A stacker's navigation sensors ride on a hollow steel arm behind the top of the mast. This part joins the arm to the mast's upper tie, and must let the arm come off with its sensors.

- The tie's rear face is 80 high, with four M8 threads, 144 apart across and 46 apart in height, centred on the face.
- The arm is 100 wide outside, with 3 mm walls. Its end reaches from 27 below to 35 above the middle of the tie, and is centred across it.
- A lamp at the arm's far end is held by two M5 screws from inside. They lie 33 to each side and 17 above the middle, and a straight driver has to reach them through the arm's end of the joint while the arm is off the mast; the tie has no holes there.
- Arm and sensors weigh about 8 kg, with their centre 180 behind the tie. Allow for shocks of 3 g.
- 150 a year, indoors.

The screws must lie outside the arm to be reached, so the joint is a flat flange wider than the arm, which is welded to it. I cut it from 6 mm S235 by laser: 180 × 80 mm with 6 mm corners, as high as the tie's face.

- Four 9 mm holes match the M8 threads. At 72 mm from the middle they leave about 15 mm between a screw's head and the arm's wall, enough for a key.
- Shocks load the joint with 8 × 9.81 × 3 × 0.18 = 42 N·m. The upper two screws take that over 46 mm, about 460 N each. With 22 mm from screw to wall and some 40 mm of plate at work, the bending stress is about 42 MPa.
- Two 12 mm holes at ±33 and 17 above the middle let a straight driver pass down the arm to the lamp's screws. The tie covers these holes once the arm is bolted on, so the lamp is fitted or changed with the arm off.

The part in build123d (millimetres):

```python
"""Arm foot."""

from build123d import *

CLEAR = {3: 3.4, 4: 4.5, 5: 5.5, 6: 6.6, 8: 9, 12: 13.5, 16: 17, 20: 22}
SIDES = (1, -1)  # right, left
DRIVER_HOLE = 12
UPPER_TIE = 80
UPPER_TIE_Z = 1845
ARM_FOOT, ARM_SCREWS = (180, UPPER_TIE, 6), (144, 46)
LAMP_Z = 1902
LAMP_SCREW_X = 33
CUT = Mode.SUBTRACT


def grid(pitch, centre=(0, 0)):
    return [(centre[0] + i * pitch[0] / 2, centre[1] + j * pitch[1] / 2) for i in SIDES for j in SIDES]


def holes(spots, d):
    """Round holes in the open sketch."""
    with Locations(*spots):
        Circle(d / 2, mode=CUT)


LAMP_SPOTS = [(s * LAMP_SCREW_X, LAMP_Z) for s in SIDES]

with BuildPart() as plate:
    with BuildSketch(Plane.XZ):
        RectangleRounded(*ARM_FOOT[:2], 6)
        holes(grid(ARM_SCREWS), CLEAR[8])
        holes([(x, z - UPPER_TIE_Z - UPPER_TIE / 2) for x, z in LAMP_SPOTS], DRIVER_HOLE)
    extrude(amount=ARM_FOOT[2])

result = plate.part
```
